Ten camera heads a year each need a cross shaft that carries a worm wheel in the middle and swings a housing on two side plates, passing up to 4 N m outdoors. From the wheel's middle plane, the wheel's hub reaches to ±7.9 mm with an 8 mm bore and a 2.5 mm cross pin at +5.4; 8 mm plain bushes follow on both sides from 8.3 to 13.8 mm, and the side plates, with 6 mm bores, stand from 13.9 to 20.25 mm. Each plate has an M3 set screw pointing at the shaft at 17.1 mm, both from the same side, and the plates must neither turn on the shaft nor spread apart.

The shaft runs in rain without a coating on its journals, so I turn it from 303 stainless. The middle is 7.97 mm for the bushes and the wheel. At ±13.9 mm it steps down to 5.97 mm, and these shoulders set the distance between the side plates.

The ends carry M5 threads out to ±25 mm, so a washer and thin nut clamp each plate against its shoulder. The seats stop 0.3 mm short of the plates' outer faces, which lets the nuts clamp the plate and not the shaft. A small flat under each set screw secures the angle.

The cross pin takes 4 / 0.008 = 500 N in each shear plane, or about 100 MPa on 2.5 mm. Each 6 mm seat passes 2 N m at about 60 MPa beside its flat. Both flats are milled in V-blocks on one side, so the plates line up.

CAD program (CadQuery, mm):

```python
"""Tilt shaft."""

import cadquery as cq

THICK = 6.35
EDGE = 0.25  # break of turned edges
PIN_FIT = 0.02  # interference of pressed pins
SIDES = (-1, 1)  # the shaft's two ends, along z
WHEEL_PIN_D = 2.5
WHEEL_PIN_Y = 5.4
CHEEK_Y = 13.9
CHEEK_BORE = 6
CHEEK_MIDDLE = CHEEK_Y + THICK / 2

SEAT_END, SHAFT_END = CHEEK_Y + THICK - 0.3, 25


def turned(d, end):
    """A round step from -end to end, with its outer corners broken."""
    return cq.Workplane("XY").cylinder(2 * end, d / 2).edges("%CIRCLE").chamfer(EDGE)


CHEEK_FLAT, CHEEK_FLAT_W = 2.55, 4.763

shaft = (
    turned(7.97, CHEEK_Y)
    .union(turned(CHEEK_BORE - 0.03, SEAT_END))
    .union(turned(5, SHAFT_END))
)

for s in SIDES:
    flat = cq.Workplane("XY", origin=(-4, 0, s * CHEEK_MIDDLE)).box(
        4 - CHEEK_FLAT, 6, CHEEK_FLAT_W, centered=(False, True, True)
    )
    shaft = shaft.cut(flat)

wheel_pin = (
    cq.Workplane("XZ", origin=(0, 0, WHEEL_PIN_Y))
    .circle((WHEEL_PIN_D - PIN_FIT) / 2)
    .extrude(12, both=True)
)

result = shaft.cut(wheel_pin)
```
